A four-rotor aircraft of up to 1.7 kg stands on four of these, one under each arm; four are needed a year. Measured from the aircraft's vertical axis and from the ground, the leg bolts up against a flat plate at 136 mm height, by two M2.5 screws 55 mm out and 10.3 mm to either side of the arm's line. The plate reaches 67 mm out. The foot should touch down about 140 mm out, so that a load can hang between the legs. A hard landing pushes one foot up with 25 N, and a skid may push it inward with 10 N. It lands on paving in dry weather.

The foot stands 85 mm outside the screws, so the head decides the design. A 25 N landing levers the pad about its outer end at 66 mm: 25 x 74 / 11 = 168 N, or 84 N per screw. An inward push levers it the other way, so a tongue runs in to 41 mm: 10 x 136 / 14 = 97 N on the pair. Gussets on both sides of each screw stiffen the 28 mm wide pad.

At four a year I choose sintered PA12, built on its side so that the whole curve lies in the layers. The leg is an 11 mm wide beam with 2.2 mm flanges, a 3 mm web and cross ribs. The two upper bays are open, and there the flanges grow to 3 mm. Near the head they lie about 10 mm apart and carry 25 x 70 / 10 = 175 N, or roughly 5 MPa, before local bending.

CAD program (CadQuery, mm):

```python
"""Leg."""

import math

import cadquery as cq

MOTOR_R = 225
LEG_H = 136
DRAFT, ROOT_R = 1, 0.5  # the taper of walls, and the radius in inside corners
INNER_SCREW, OUTER_SCREW = (32.5, 8), (55, 10.3)
ARM_SCREWS = [(x, side * y) for x, y in (INNER_SCREW, OUTER_SCREW) for side in (1, -1)]
LEG_W, LEG_FLANGE, LEG_WEB, LEG_LEAN = 11, 2.2, 3, 2
LEG_WINDOW_FLANGE, LEG_WINDOW_START = 3, 67  # beside the two windows, where there is no web
LEG_OUTER = ((141, 5), (131, 70), (106.5, 111), (67.5, 137))
LEG_INNER = ((134, 0), (123, 65), (99, 101), (62, 123.5))
LEG_TOE, LEG_HEEL = (146.5, 2), (47, 127.5)
LEG_RIBS = ((134, 43, 8), (125, 73, 20), (105, 104, 42), (86, 119, 57))  # x, z and slant
LEG_HEAD_POCKET = ((49.6, 129), (63.4, 125.4), (63.4, 132.3), (49.6, 132.3))
LEG_PAD_HALF, LEG_PAD_T, LEG_PAD_X, LEG_SCREW_HOLE = 14, 3.4, (47, 66), 2.8
LEG_TONGUE_X = 41  # the pad's inner end, which takes an inward push on the foot
LEG_GUSSETS, LEG_GUSSET_T = ((48.4, 127.7), (64.5, 122.9)), 2  # x and lowest z, on each side of the screws


def drafted(wire, y, length, angle=DRAFT):
    """A prism from an outline in x and z, starting at y and narrowing along its length."""
    face = cq.Face.makeFromWires(wire.moved(cq.Location(cq.Plane.named("XZ", (0, y, 0)))))
    return cq.Solid.extrudeLinear(face, cq.Vector(0, length, 0), angle)


def leg_flank(points, lean, inset=0):
    """A chain of tangent arcs through the points, moved toward the aircraft's centre by inset."""
    way, arcs = cq.Vector(-math.sin(math.radians(lean)), math.cos(math.radians(lean)), 0), []
    for a, b in zip(points, points[1:]):
        arc = cq.Edge.makeTangentArc(cq.Vector(*a), way, cq.Vector(*b))
        arcs.append(
            cq.Edge.makeThreePointArc(
                *[arc.positionAt(t) + cq.Vector(0, 0, 1).cross(arc.tangentAt(t)) * inset for t in (0, 0.5, 1)]
            )
        )
        way = arc.tangentAt(1)
    return arcs


def leg_outlines():
    """The outlines of the leg's bow, toe and heel, which run into each other."""
    outer, inner = leg_flank(LEG_OUTER, LEG_LEAN), leg_flank(LEG_INNER, LEG_LEAN)
    # the bow's arcs run on into the toe and the heel
    outer[0] = cq.Edge.makeThreePointArc(*outer[0].positions((-0.03, 0.5, 1)))
    inner[-1] = cq.Edge.makeThreePointArc(*inner[-1].positions((0, 0.5, 1.05)))
    low, high, top = outer[0].startPoint(), inner[-1].endPoint(), LEG_OUTER[-1][1]
    foot, head = cq.Vector(low.x, 0, 0), cq.Vector(high.x, top, 0)
    lines = [
        cq.Edge.makeLine(cq.Vector(*LEG_INNER[0]), foot),
        cq.Edge.makeLine(foot, low),
        cq.Edge.makeLine(high, head),
        cq.Edge.makeLine(head, cq.Vector(*LEG_OUTER[-1])),
    ]
    bow = cq.Wire.assembleEdges(outer + inner + lines)

    toe, heel = cq.Vector(*LEG_TOE), cq.Vector(*LEG_HEEL)
    toe_end = toe + (cq.Vector(*LEG_OUTER[0]) - toe) * 1.5
    heel_end = heel + (cq.Vector(*LEG_INNER[-1]) - heel) * 1.2
    return [
        bow,
        cq.Wire.makePolygon([cq.Vector(toe_end.x, 0, 0), cq.Vector(toe.x, 0, 0), toe, toe_end], close=True),
        cq.Wire.makePolygon([heel, heel_end, cq.Vector(heel_end.x, top, 0), cq.Vector(heel.x, top, 0)], close=True),
    ]


def leg_bays(flange, which):
    """Some of the bays between the leg's flanges and cross ribs, counted from the foot up."""
    outer, inner = leg_flank(LEG_OUTER, LEG_LEAN, flange), leg_flank(LEG_INNER, LEG_LEAN, -flange)
    ends = [
        cq.Edge.makeLine(outer[0].startPoint(), inner[0].startPoint()),
        cq.Edge.makeLine(outer[-1].endPoint(), inner[-1].endPoint()),
    ]
    bays = (
        cq.Sketch()
        .face(cq.Wire.assembleEdges(outer + inner + ends))
        .push([cq.Location(cq.Vector(x, z, 0), cq.Vector(0, 0, 1), slant) for x, z, slant in LEG_RIBS])
        .rect(24, LEG_FLANGE, mode="s")
        .reset()
        .push([(LEG_WINDOW_START - 12, LEG_H)])
        .rect(24, 48, mode="s")
        .reset()
    )
    chosen = sorted(bays.faces().vals(), key=lambda f: f.Center().y)[which]
    return [
        bay.fillet2D(1.2, [v for edge in bay.Edges() if edge.geomType() == "LINE" for v in edge.Vertices()]).outerWire()
        for bay in chosen
    ]


def upright(y, x0, x1, z0, z1):
    """A rectangle across the leg's width, at y."""
    corners = ((x0, z0), (x1, z0), (x1, z1), (x0, z1))
    return cq.Wire.makePolygon([cq.Vector(x, y, z) for x, z in corners], close=True)


head = cq.Wire.makePolygon([cq.Vector(*p) for p in LEG_HEAD_POCKET], close=True)
head = head.fillet2D(0.8, head.Vertices())
bays = [head, *leg_bays(LEG_FLANGE, slice(3)), *leg_bays(LEG_WINDOW_FLANGE, slice(3, 5))]
half = LEG_W / 2

prisms = [drafted(outline, 0, s * half) for s in (1, -1) for outline in leg_outlines()]
leg = cq.Workplane(obj=prisms[0].fuse(*prisms[1:]).clean())
leg = leg.cut(
    cq.Workplane("XY", origin=(0, 0, LEG_H)).box(2 * MOTOR_R, 2 * LEG_W, 10, centered=(True, True, False))
)

for s in (1, -1):
    for k, bay in enumerate(bays):  # four pockets, then two windows
        depth = half - LEG_WEB / 2 * (k < 4)
        pocket = cq.Workplane(obj=drafted(bay, s * half, -s * depth, 1.5))
        if k < 4:
            pocket = pocket.faces("<Y" if s > 0 else ">Y").edges().fillet(ROOT_R)
        leg = leg.cut(pocket)

# the pad, which bolts up against the plate
start, end = LEG_PAD_X
ear, root = (start, end - 0.3, -0.04), (LEG_TONGUE_X + 0.1, end, 0.06)
sections = (
    (-LEG_PAD_HALF, ear),
    (-half, root),
    (0, (LEG_TONGUE_X, end + 0.1, 0.13)),
    (half, root),
    (LEG_PAD_HALF, ear),
)
pad = cq.Solid.makeLoft(
    [upright(y, inner, outer, LEG_H - LEG_PAD_T - thick, LEG_H) for y, (inner, outer, thick) in sections], True
)
leg = leg.union(cq.Workplane(obj=pad))

for s in (1, -1):
    for x, low in LEG_GUSSETS:
        gusset = cq.Solid.makeLoft(
            [
                upright(s * y, x - thick / 2, x + thick / 2, z, LEG_H - 1)
                for y, z, thick in (
                    (half - 0.2, low, LEG_GUSSET_T),
                    (LEG_PAD_HALF - 0.5, LEG_H - LEG_PAD_T + 0.2, LEG_GUSSET_T - 0.3),
                )
            ],
            True,
        )
        leg = leg.union(cq.Workplane(obj=gusset))

leg = leg.cut(
    cq.Workplane("XY", origin=(0, 0, LEG_H))
    .pushPoints(ARM_SCREWS[2:])
    .circle(LEG_SCREW_HOLE / 2)
    .extrude(-(LEG_PAD_T + 1))
)

result = leg
```
